We need the rear housing of a small air gripper: it closes the cylinder and carries the gripper on its adapter. Joint face is z = 0; angles run from one mark.

- Guide housing, 38 mm across: a sealed spigot, 21.94 × 4, enters the bore. On a 30 mm circle, M3 threads at 15°, 135°, 255° and a 2.5 mm dowel, 2 proud, at 298°.
- Piston: 22 mm bore, stop at z = 19.5, seal sweeping z = 10.3 to 16.4. It goes in from the joint face.
- Adapter, at most 28 mm up: M4 screws or M3 through-bolts on 29 mm at 40°, 160°, 280°; 2 mm pins on 30 mm at 176°, 356°; M3 air ports at radius 13.5, 105° and 320°.
- Two M5 side fittings, near 90°.
- Two switches for 4 mm round slots at 210°, reading a magnet at z = 5.2 to 9.4.

Pressure 6.5 bar, 290 N on the stop, mass matters. 600 a year.

Low mass and a sliding seal point to 7075, turned and bored from bar and hard anodised. At 600 a year a die would not pay.

The housing is 21.5 mm high, which leaves a 2 mm rear wall. Even as a point load, the 290 N on the stop would stress that wall's edge to only 3 × 290/(2π × 2²) = 35 MPa.

The piston seal enters from the joint face, so the bore starts with a 20° lead-in, 1.5 long. The rod-side airway, at z = 5.3, opens into a 22.5 mm undercut, so the seal doesn't drag over its edge. The other airway opens at z = 17.6, beyond the seal's travel.

Two 4.1 mm switch slots lie in the floor of an 8 mm groove and leave about 1 mm of wall to the bore. The M4 threads are 8 deep over 3.3 mm through-holes, which also pass M3 bolts. The housing screws' heads sit in bores 3.2 deep, just below the mounting face.

CAD program (CadQuery, mm):

```python
"""Cylinder housing."""

from math import cos, radians, sin, tan
import cadquery as cq

BODY_D = 38
CYLINDER_H = 21.5
RIM_CHAMFER = 0.4
EDGE = 0.3  # edge break and lead-in
MOUNT_PCD = 29
MOUNT_ANGLES = (40, 160, 280)
MOUNT_TAP_DEPTH = 8
CENTRING_D = 2  # H7, for the adapter's ISO 8734 pins
CENTRING_ANGLES = (176, 356)
CENTRING_DEPTH = 4
SCREW_PCD = 30  # also the dowel and the centring holes
SCREW_ANGLES = (15, 135, 255)
SCREW_BORE_D = 6
SCREW_BORE_DEPTH = 3.2
DOWEL_ANGLE = 298
DOWEL_SLIP_D = 2.53
DOWEL_DEPTH = 4  # in each housing
BORE_D = 22
BORE_DEPTH = 19.5
LEAD_L, LEAD_ANGLE = 1.5, 20  # lead-ins for the seals, to ISO 3601-2
BYPASS_D, BYPASS_W = 22.5, 1.8  # undercut that keeps the piston seal off port A's airway as it goes in
SENSOR_ANGLE = 210
SENSOR_W = 8
SENSOR_FLOOR_R = 15.2
C_SLOT_D = 4.1
C_SLOT_R = 13.9
C_SLOT_PITCH = 4.9
PORT_A = (105, 5.3)
PORT_B = (75, 16.4)
AIRWAY_RISE = 1.2  # of B's airway over its port's axis, to open behind the piston's last land
PORT_SEAT_D = 9.5
PORT_SEAT_R = 18.5
PORT_TAP_DEPTH = 5.5  # a bottoming tap with 1.5 pitches of lead leaves 4.3 of full thread, for studs to 4 long
PORT_DEPTH = 6.7
AIRWAY_D = 1.5
REAR_PORT_R = 13.5  # in the cylinder's wall
REAR_A = (REAR_PORT_R, PORT_A[0])
REAR_B = (REAR_PORT_R, 320)
REAR_SEAT_D = 6  # takes a 3 x 1.5 O-ring for the hose-free feed
REAR_SEAT_DEPTH = 1.1
REAR_TAP_DEPTH = 5
REAR_AIRWAY_DEPTH = 15
NOTCH_D, NOTCH_W, NOTCH_R, NOTCH_Z = 8, 1, 9.2, 16.5  # joins rear port B to the bore, beyond the piston seal's travel
PITCH = {2: 0.4, 3: 0.5, 4: 0.7, 5: 0.8}
CORE = {d: round(d - p, 2) for d, p in PITCH.items()}
M3_CLEAR = 3.4
RUN_OUT = 2  # pitches of drilled hole under a blind thread
REAM_STOCK = 0.2  # on the diameter
REAM_RUN_OUT = 0.6  # drilled hole under a blind reamed one
BODY_R = BODY_D / 2
C_SLOTS = [(C_SLOT_R, side * C_SLOT_PITCH / 2) for side in (1, -1)]
AIRWAYS = (PORT_A, (PORT_B[0], PORT_B[1] + AIRWAY_RISE))
LEAD = round(LEAD_L * tan(radians(LEAD_ANGLE)), 2)
BYPASS_RAMP = round((BYPASS_D - BORE_D) / 2 / tan(radians(LEAD_ANGLE)), 2)


def polar(radius, angle, z=0):
    return (radius * cos(radians(angle)), radius * sin(radians(angle)), z)


def circle_of(pcd, angles, z=0):
    return [polar(pcd / 2, angle, z) for angle in angles]


def port_plane(port):
    """The seat of a side port; z points out of the housing."""
    angle, z = port
    return cq.Plane(origin=polar(PORT_SEAT_R, angle, z), xDir=polar(1, angle + 90), normal=polar(1, angle))


CYLINDER_OUTSIDE = [(BODY_R - EDGE, 0), (BODY_R, EDGE), (BODY_R, CYLINDER_H - RIM_CHAMFER), (BODY_R - RIM_CHAMFER, CYLINDER_H)]
BYPASS = [(BORE_D / 2, PORT_A[1] - BYPASS_W / 2 - BYPASS_RAMP), (BYPASS_D / 2, PORT_A[1] - BYPASS_W / 2),
          (BYPASS_D / 2, PORT_A[1] + BYPASS_W / 2), (BORE_D / 2, PORT_A[1] + BYPASS_W / 2 + BYPASS_RAMP)]
CYLINDER_INSIDE = [(BORE_D / 2 + LEAD, 0), (BORE_D / 2, LEAD_L), *BYPASS, (BORE_D / 2, BORE_DEPTH), (0, BORE_DEPTH)]


def mirrored(half):
    """A whole outline from its half on the +y side."""
    return half + [(x, -y) for x, y in reversed(half)]


def revolved(outline):
    """A solid turned about the z axis from its (radius, z) outline."""
    return cq.Workplane("XZ").polyline(outline).close().revolve(360, (0, 0, 0), (0, 1, 0))


def blind_hole(d, depth, mouth=None):
    """A drilled hole from z = 0 down to its full depth, with a 140 degree point.

    mouth is the outline of a wider upper part, from the top down.
    """
    mouth = mouth or [(d / 2, 0)]
    return revolved([(0, 0), *mouth, (d / 2, -depth), (0, -depth - d / 2 * tan(radians(20)))])


def tapped_hole(d, depth):
    """A blind thread from z = 0 down, with the tap drill's hole under it."""
    thread = [(d / 2, 0), (d / 2, -depth), (CORE[d] / 2, -depth)]
    return blind_hole(CORE[d], depth + RUN_OUT * PITCH[d], thread)


def dowel_hole(d, depth):
    """A reamed hole from z = 0 down, with its lead-in and the drilled hole under it."""
    pilot_d = round(d - REAM_STOCK, 1)
    reamed = [(d / 2 + EDGE, 0), (d / 2, -EDGE), (d / 2, -depth), (pilot_d / 2, -depth)]
    return blind_hole(pilot_d, depth + REAM_RUN_OUT, reamed)


seam_dowel = dowel_hole(DOWEL_SLIP_D, DOWEL_DEPTH).rotate((0, 0, 0), (1, 0, 0), 180)
centring = dowel_hole(CENTRING_D, CENTRING_DEPTH)
rear_port = tapped_hole(3, REAR_TAP_DEPTH)
rear_airway = blind_hole(AIRWAY_D, REAR_AIRWAY_DEPTH)

housing = revolved([*CYLINDER_OUTSIDE, (0, CYLINDER_H), *reversed(CYLINDER_INSIDE)])

# Sensor groove with its broken edges, and the two C-slots in its floor
groove = cq.Plane(origin=(0, 0, 0), xDir=polar(1, SENSOR_ANGLE), normal=(0, 0, 1))
groove_end = cq.Plane(
    origin=polar(SENSOR_FLOOR_R, SENSOR_ANGLE, CYLINDER_H),
    xDir=polar(1, SENSOR_ANGLE + 90),
    normal=polar(1, SENSOR_ANGLE),
)
mouth = (BODY_R**2 - (SENSOR_W / 2 + EDGE) ** 2) ** 0.5
housing = housing.cut(
    cq.Workplane(groove)
    .polyline(mirrored([(BODY_R + EDGE, SENSOR_W / 2 + EDGE), (mouth, SENSOR_W / 2 + EDGE), (mouth - EDGE, SENSOR_W / 2), (SENSOR_FLOOR_R, SENSOR_W / 2)]))
    .close()
    .extrude(CYLINDER_H)
)
housing = housing.cut(cq.Workplane(groove).pushPoints(C_SLOTS).circle(C_SLOT_D / 2).extrude(CYLINDER_H))
housing = housing.cut(
    cq.Workplane(groove_end)
    .polyline([(-SENSOR_W / 2 - EDGE, 0), (-SENSOR_W / 2, -EDGE), (SENSOR_W / 2, -EDGE), (SENSOR_W / 2 + EDGE, 0)])
    .close()
    .extrude(BODY_R - SENSOR_FLOOR_R)
)
c_slot_edge = revolved([(0, 0), (C_SLOT_D / 2 + EDGE, 0), (C_SLOT_D / 2, -EDGE), (0, -EDGE)])
for x, y in C_SLOTS:
    housing = housing.cut(c_slot_edge.translate(groove.toWorldCoords((x, y, CYLINDER_H))))

# Rear face: mounting threads, housing screws and centring holes
rear = cq.Workplane("XY", origin=(0, 0, CYLINDER_H))
housing = (
    housing.copyWorkplane(rear)
    .pushPoints(circle_of(MOUNT_PCD, MOUNT_ANGLES))
    .cboreHole(CORE[4], 4, MOUNT_TAP_DEPTH)
    .pushPoints(circle_of(SCREW_PCD, SCREW_ANGLES))
    .cboreHole(M3_CLEAR, SCREW_BORE_D, SCREW_BORE_DEPTH)
)
for point in circle_of(SCREW_PCD, CENTRING_ANGLES, CYLINDER_H):
    housing = housing.cut(centring.translate(point))
housing = housing.cut(seam_dowel.translate(polar(SCREW_PCD / 2, DOWEL_ANGLE)))

# Side ports
for port in (PORT_A, PORT_B):
    seat = port_plane(port)
    housing = (
        housing.cut(cq.Workplane(seat).circle(PORT_SEAT_D / 2).extrude(BODY_R - PORT_SEAT_R + 1))
        .cut(cq.Workplane(seat).circle(5 / 2).extrude(-PORT_TAP_DEPTH))
        .cut(cq.Workplane(seat).circle(CORE[5] / 2).extrude(-PORT_DEPTH))
    )
for airway in AIRWAYS:
    housing = housing.cut(
        cq.Workplane(port_plane(airway)).circle(AIRWAY_D / 2).extrude(-(PORT_SEAT_R - BORE_D / 2 + 1))
    )

# Rear ports for a hose-free feed: A down the wall to its side port, B through a notch into the bore
for port in (REAR_A, REAR_B):
    point = polar(*port, CYLINDER_H)
    housing = housing.cut(rear_port.translate(point)).cut(
        cq.Workplane("XY", origin=point).circle(REAR_SEAT_D / 2).extrude(-REAR_SEAT_DEPTH)
    )
housing = housing.cut(rear_airway.translate(polar(*REAR_A, CYLINDER_H)))
housing = housing.cut(
    cq.Workplane("XY", origin=polar(NOTCH_R, REAR_B[1], NOTCH_Z)).circle(NOTCH_D / 2).extrude(NOTCH_W)
)

result = housing
```
